Inside the 58 mm bore of an aluminium column, a motor core and a position-sensor core must stand exactly 10 mm apart, both above and below the motor, so 1,200 of these distance pieces are needed a year. From the motor core's face as datum, its end turns fill a 50 mm circle up to 7 mm high, and the sensor's coils reach 1.4 mm back from the other core inside a 51 mm circle. Leads from both cores must get out into four slots, 8 mm wide, that run down the column's wall at 45°, 135°, 225° and 315°; the stack is potted in epoxy under vacuum and runs at about 75 °C.

Magnetic steel here would lead stray motor flux into the sensor core, so the ring is 6061 aluminium. It also expands at the same rate as the column around it.

It is turned 10 mm long, 57.97 mm outside for a sliding fit in the column, and 54 mm inside. That leaves a 2 mm wall and 2 mm of room around the end turns.

Leads arrive at both ends, so both faces have four notches, 12 mm wide and 4 mm deep, in line with the column's slots. Each notch is 2 mm wider than its slot on either side, which allows for some turning of the ring during stacking. Between opposite notches 2 mm of metal remains and keeps the ring whole. With both ends alike, it cannot be fitted the wrong way up.

CAD program (build123d, mm):

```python
"""Motor ring."""

from collections import namedtuple
from build123d import *

WIRE_WAYS = (62.5, 4, 45)
CORE_D = 57.97
CORE_RING_BORE = 54
LEAD_NOTCH = (12, 4)
Radial = namedtuple("Radial", "name offset core_h target_h build")
SENSOR = Radial("Sensor", 17.5, 3, 5, 1)
MOTOR_H = 12
MOTOR_RING = (MOTOR_H / 2, SENSOR.offset - SENSOR.core_h / 2)  # the rings between the cores, from the motor's middle


def ring(inside, outside, height):
    with BuildPart() as part:
        with BuildSketch():
            Circle(outside / 2)
            Circle(inside / 2, mode=Mode.SUBTRACT)
        extrude(amount=height)
    return part.part


span = MOTOR_RING
notched_faces = 2

height = span[1] - span[0]
with BuildPart() as part:
    add(ring(CORE_RING_BORE, CORE_D, height))
    with Locations(*[(0, 0, height), (0, 0, 0)][:notched_faces]), PolarLocations(CORE_D / 2, *WIRE_WAYS[1:]):
        Box(LEAD_NOTCH[0], LEAD_NOTCH[0], 2 * LEAD_NOTCH[1], mode=Mode.SUBTRACT)

result = part.part
```
